- Joins two welding transformers in parallel and passes their current to one flat conductor.
- Datum: the plane of the transformer pads, midway between them.
- Pads: 84 wide and 100 high, centred at x ±158. Each has four M10 threads, 24 deep, at ±20 across and ±30 up.
- The conductor is 180 wide and lies flat on a plane 60 in front of the pads. With its clamping bar it is 22 to 24 thick. Three M10 screws pass through both at x -60, 0 and 60, 15 below centre.
- A second bar of opposite polarity sits 120 above or below.
- One of the two bars takes an M8 earthing screw from behind, at x 0, 30 above centre.
- Current: 35 kA for 0.3 s every 10 s, at 9 V.
- 40 a year.

Over the cycle, 35 kA heats like 6.1 kA, half of it from each side. Through a pair of screw holes the 20 mm wings keep 88 x 20 = 1,760 mm², so they run at no more than 1.7 A/mm².

Copper is the choice for a joint that must stay cool. The bar is milled from one block. A separate spacer under the conductor would save copper but add another contact face to the circuit.

The wings span 400, to the outer edges of the pads, and have eight 11 mm holes. A nose 210 wide rises to 60 thick, which meets the conductor's plane and gives depth for three M10 threads of 20. A height of 110 covers the pads and leaves 10 of air to the other bar, ample at 9 V. Both bars have the M8 earth thread, so they are one part.

The model, in CadQuery:

```python
"""Terminal bar, laid on its back: the pads' plane is z = 0, z points to the front, and y points up as installed."""

import math
import cadquery as cq

TERMINAL_HALF = 200
TERMINAL_H = 110
TERMINAL_T = 20
NOSE_HALF, NOSE_T, TERMINAL_BOLT_X, TERMINAL_BOLT_UP = 105, 60, (138, 178), 30
STRAP_SCREW_X = (-60, 0, 60)
STRAP_DROP = 15
PITCH = {8: 1.25, 10: 1.5}
CORE = {8: 6.8, 10: 8.5}
CLEAR = {10: 11}


def tapped(plane, size, depth, points):
    """Blind threads, drilled three pitches deeper."""
    thread = cq.Workplane(plane).pushPoints(points).circle(size / 2).extrude(-depth)
    drill = (
        cq.Workplane(plane)
        .pushPoints(points)
        .circle(CORE[size] / 2)
        .extrude(-(depth + math.ceil(3 * PITCH[size])))
    )
    return thread.union(drill)


TERMINAL_BOLTS = [
    (sx * x, sy * TERMINAL_BOLT_UP) for x in TERMINAL_BOLT_X for sx in (-1, 1) for sy in (-1, 1)
]

FRONT = cq.Plane(origin=(0, 0, NOSE_T), xDir=(1, 0, 0), normal=(0, 0, 1))
BACK = cq.Plane(origin=(0, TERMINAL_BOLT_UP, 0), xDir=(1, 0, 0), normal=(0, 0, -1))

nose = cq.Workplane("XY").box(2 * NOSE_HALF, TERMINAL_H, NOSE_T, centered=(True, True, False))

piece = (
    cq.Workplane("XY")
    .box(2 * TERMINAL_HALF, TERMINAL_H, TERMINAL_T, centered=(True, True, False))
    .union(nose)
    .faces("<Z")
    .workplane(origin=(0, 0, 0))
    .pushPoints(TERMINAL_BOLTS)
    .hole(CLEAR[10])
    .cut(tapped(FRONT, 10, 20, [(x, -STRAP_DROP) for x in STRAP_SCREW_X]))
    .cut(tapped(BACK, 8, 18, [(0, 0)]))  # earths the weld circuit, at the lower bar only
)

result = piece
```
